In each cheek of a robot's wrist, a Ø12 mm shaft drives a 30-tooth HTD 5M pulley through a 9 mm wide belt, and must make 1.25 turns to each of that pulley's. The shaft's pulley is wanted, 400 a year. Measured outward from the wrist's middle plane, a spacer on the shaft ends at 80.5 mm, the belt's middle runs at 87.5 mm, a 4 × 4 × 10 mm key is centred at 98 mm, and the shaft ends at 104 mm; the driven pulley guides the belt's outer edge. The room is dry, at least 40 mm in radius and open from outside until its cover goes on; the drive peaks at about 2.5 N m and 5,200 rpm.

The ratio settles the teeth: 30 / 1.25 = 24. That gives a pitch diameter of 38.2 mm and a peak belt pull of 2.5 / 0.0191 = 131 N.

The spacer locates the pulley, so its one flange stands right there, from 80.5 to 82 mm, and guides the belt's inner edge. The teeth follow to 93 mm, 11 mm wide, which leaves the belt 1 mm on either side. The outer end has no flange, and the belt can be slipped on over the hub.

The hub points outward because the key lies there and a fitter can reach its screw before the cover is on. It is Ø24 and runs from 93 to 104 mm, flush with the shaft's end. An M4 set screw at 98 mm presses on the key. The key's straight flank carries 417 N on 6 × 1.5 mm, or 46 MPa, well within 6061-T6. The piece is to be turned and grooved, then gets its keyway, tapped hole and flange, and one design serves both cheeks.

The flange is a ring of its own, Ø42 × 1.5 mm, in the same alloy. A flange of one piece with the teeth would end their grooves square at 82 mm, where the cutter has no room to run out. The ring's seat is Ø30, below the grooves' floor at Ø32.7, so they are cut right through. Then the ring is pressed on against the ends of the teeth, and the seat's edge is staked into a chamfer in its bore. The belt's back runs at Ø40.5: a flange only 1.5 mm above the tooth tips, Ø40.1, would be 0.2 mm lower, and the belt could climb it. The ring stands 0.7 mm above the back. The model shows the pulley with its ring fitted, and draws the two as one solid.

The model, in CadQuery:

```python
"""Wrist driver pulley."""

import math
import cadquery as cq

SHAFT_D = 12
SHAFT_END = 104
PULLEY_KEY = 98
KEY = 4
WRIST_BELT_Y = 87.5
BELT_PITCH = 5
BELT_LAND = 0.57
GROOVE_WIDTH, GROOVE_DEPTH, TIP_ROUND = 3.2, 2.2, 0.5  # the H5M groove of ISO 13050, with its rounded tips
TEETH = 24
HUB_D = 24
SET_SCREW_D = 4
FLANGE_D, FLANGE_SEAT_D = 42, 30

free, shut = WRIST_BELT_Y + 5.5, WRIST_BELT_Y - 5.5
back = shut - 1.5
tip = round(TEETH * BELT_PITCH / (2 * math.pi) - BELT_LAND, 2)
bore, hub, seat = SHAFT_D / 2, HUB_D / 2, FLANGE_SEAT_D / 2
key_top = bore + 1.5  # how far the key stands from the shaft's axis

# The flange is pressed on, and the seat's edge is staked into the chamfer in its bore. It is drawn as one with the pulley
wheel = (
    cq.Workplane("XZ")
    .polyline([
        (bore, back + 0.3),
        (bore + 0.3, back),
        (seat, back),
        (seat, back + 0.3),
        (seat + 0.3, back),
        (FLANGE_D / 2, back),
        (FLANGE_D / 2, shut),
        (tip, shut),
        (tip, free - 0.8),
        (tip - 0.8, free),
        (hub, free),
        (hub, SHAFT_END - 0.5),
        (hub - 0.5, SHAFT_END),
        (bore + 0.3, SHAFT_END),
        (bore, SHAFT_END - 0.3),
    ])
    .close()
    .revolve(360, (0, 0, 0), (0, 1, 0))
)

# Belt grooves
teeth = (
    cq.Sketch()
    .circle(tip)
    .parray(tip - GROOVE_DEPTH + GROOVE_WIDTH / 2, 0, 360, TEETH)
    .circle(GROOVE_WIDTH / 2, mode="s")
    .reset()
    .vertices()
    .fillet(TIP_ROUND)
)
toothed = cq.Workplane("XY", origin=(0, 0, shut)).placeSketch(teeth).extrude(free - shut)
grooves = cq.Workplane("XY", origin=(0, 0, shut)).circle(tip + 1).extrude(free - shut).cut(toothed)
wheel = wheel.cut(grooves)

# Keyway
keyway = (
    cq.Workplane("XY", origin=(0, 0, back - 1))
    .box(key_top + 0.3, KEY, SHAFT_END - back + 2, centered=(False, True, False))
)
wheel = wheel.cut(keyway)

# Set screw
set_screw = (
    cq.Workplane("YZ", origin=(bore + 0.5, 0, PULLEY_KEY))
    .circle(SET_SCREW_D / 2)
    .extrude(hub - bore)
)
result = wheel.cut(set_screw)
```
